- Keeps a prosthetic hand's soft cover out of the finger gears, at the back of the hand and in front of the frame.
- Datum: finger pivot axis. x toward the back of the hand, z toward the fingertips, y toward the little finger from the guard's middle; mm.
- Gear sector: tip radius 19.3. With the hand closed its teeth reach round to 54° below the +x direction. Its web is 5 mm wide, y from −3.7 to 1.3, and its teeth up to 9 mm, to y = −7.7. It has a smooth hub of 7 mm radius round the pivot.
- Frame floor: x from −18.4 to 5.1, its underside at z = −40.4.
- Support: a flat plate under the floor, x from −10.4 to 3.6, y from −3.2 to 8, underside at z = −44.9. The guard is fixed beneath it.
- Load: the wearer leans on the back of the hand.
- It must not touch moving parts when unloaded. Sweat and grease.
- 1,000 a year.

The cover only has to be held off, so two strands of wire do the work of a shield, with little mass. The guard is one hairpin of 2.2 mm stainless 304, its legs 4 mm apart, about as wide as the sector's web. Both run straight under the plate, where they are welded. One end rises in front of the frame. The other climbs behind the teeth, leans in over them, and closes in a half turn beside the hub.

The half turn leaves no sharp ends against the soft cover at the back. The two ends at the front do point at the cover, and cut square they could cut into it: their edges are rounded to 1 mm, which leaves a flat only 0.2 mm wide. The half turn stands 0.4 mm off the smooth hub. The legs rise about 45 mm from the plate, and the wire runs 6 mm past the plate's edge before it turns up, so together they bend 0.4 mm under roughly 4 N. When the wearer leans harder, the hub props the wire, and the teeth stay clear.

All bends but the half turn have the same 3.3 mm radius at the wire's middle, one and a half times its diameter, so one bending tool makes them.

CAD program (CadQuery, mm):

```python
"""Wire guard. Keeps the soft shell out of the gears.

The finger pivot axis lies at x = 4.86, z = 73.43 here; y = 0 is midway between the legs.
"""

import cadquery as cq

FLOOR_Z = 33
WIRE_D = 2.2
WIRE_SIDES = (-2, 2)
WIRE_BEND = 3.3
WIRE_END_R = 1  # rounds the free ends, which point at the soft cover
LEDGE_T = 3.5
STRAP_T = 1
STRAP_Z = FLOOR_Z - LEDGE_T - STRAP_T
WIRE_Z = STRAP_Z - WIRE_D / 2
WIRE_PATH = [(-27.6, 48), (-17.4, WIRE_Z), (14.8, WIRE_Z), (19.2, 61.5), (14.2, 72.2)]

strands = [[cq.Vector(x, y, z) for x, z in WIRE_PATH] for y in WIRE_SIDES]
start, tip, far_tip = strands[0][0], strands[0][-1], strands[1][-1]
nose = (tip + far_tip) / 2 + (tip - strands[0][-2]).normalized() * ((WIRE_SIDES[1] - WIRE_SIDES[0]) / 2)

out = cq.Wire.makePolygon(strands[0]).fillet(WIRE_BEND)
back = cq.Wire.makePolygon(strands[1][::-1]).fillet(WIRE_BEND)
path = cq.Wire.assembleEdges(
    [*out.Edges(), cq.Edge.makeThreePointArc(tip, nose, far_tip), *back.Edges()]
)

result = (
    cq.Workplane(cq.Plane(origin=start, xDir=(0, 1, 0), normal=strands[0][1] - start))
    .circle(WIRE_D / 2)
    .sweep(path, transition="transformed")
    .faces("%PLANE")
    .edges()
    .fillet(WIRE_END_R)
)
```
